Two long walls of an oil bath need holding together at the top, at two places along their length. Datum: the top of the sill and the inner face of the front wall. The walls are 671 mm apart inside, and the oil pushes each outward with about 130 N at every tie. A weir stands 588 mm back; its folded lip is 20 mm wide and lies 72 mm down. It needs steadying too. Neighbouring lids meet over the tie, 2 mm apart, each with a 1.5 mm side that may rest on it. A person leaning there adds 250 N. Computers are lifted out on both sides, and the room between them is 9.5 mm, of which each needs 0.75 mm as play. The running oil surface is 63 mm down, at 65 °C. 600 a year, two per tank.

The gap between the computers allows 8 mm, and I use all of it. The two lid sides with their gap take 5 mm, so each still has 1.5 mm of tie beyond it.

The piece is laser cut from 8 mm 304 plate, which stands the oil and welds to the stainless walls. The bar is 671 mm long and 20 mm deep, its top level with the sill.

The pull of the walls is under 1 MPa. The leaning hand decides the depth: 250 x 671 / 4 = 42 Nm on 533 mm³ is 79 MPa, without counting on the weir for support. At 10 mm deep it would be over 300 MPa.

A foot 20 mm wide, cut in one with the bar, reaches down to the weir's lip and is welded there. It saves a separate strut.

The part in OpenSCAD (millimetres):

```openscad
/*
Cross tie. Holds the long walls together and bears the sides of two lids; its foot steadies the weir.

z = 0 is the floor under the tank, and the top of the sill is z = 584.
y = 0 is midway between the long walls, and the inner face of the front wall is y = -335.5.
*/

$fn = 96;

TOP = 600;  // rim and lids over the floor
TIE_T = 8;
IN_Y = 335.5;
RIM = 16;
SILL = TOP - RIM;
// front face of the weir, top of its lip, width of the lip; the running oil stands 9 over the lip
WEIR_Y = 252.5;
WEIR_Z = 512;
WEIR_LIP = 20;
TIE_H = 20;

module tie_profile() {
    polygon([
        [-IN_Y, SILL],
        [-IN_Y, SILL - TIE_H],
        [WEIR_Y, SILL - TIE_H],
        [WEIR_Y, WEIR_Z],
        [WEIR_Y + WEIR_LIP, WEIR_Z],
        [WEIR_Y + WEIR_LIP, SILL - TIE_H],
        [IN_Y, SILL - TIE_H],
        [IN_Y, SILL]
    ]);
}

module cross_tie() {
    rotate([90, 0, 90])
        linear_extrude(height = TIE_T, center = true)
            tie_profile();
}

cross_tie();
```
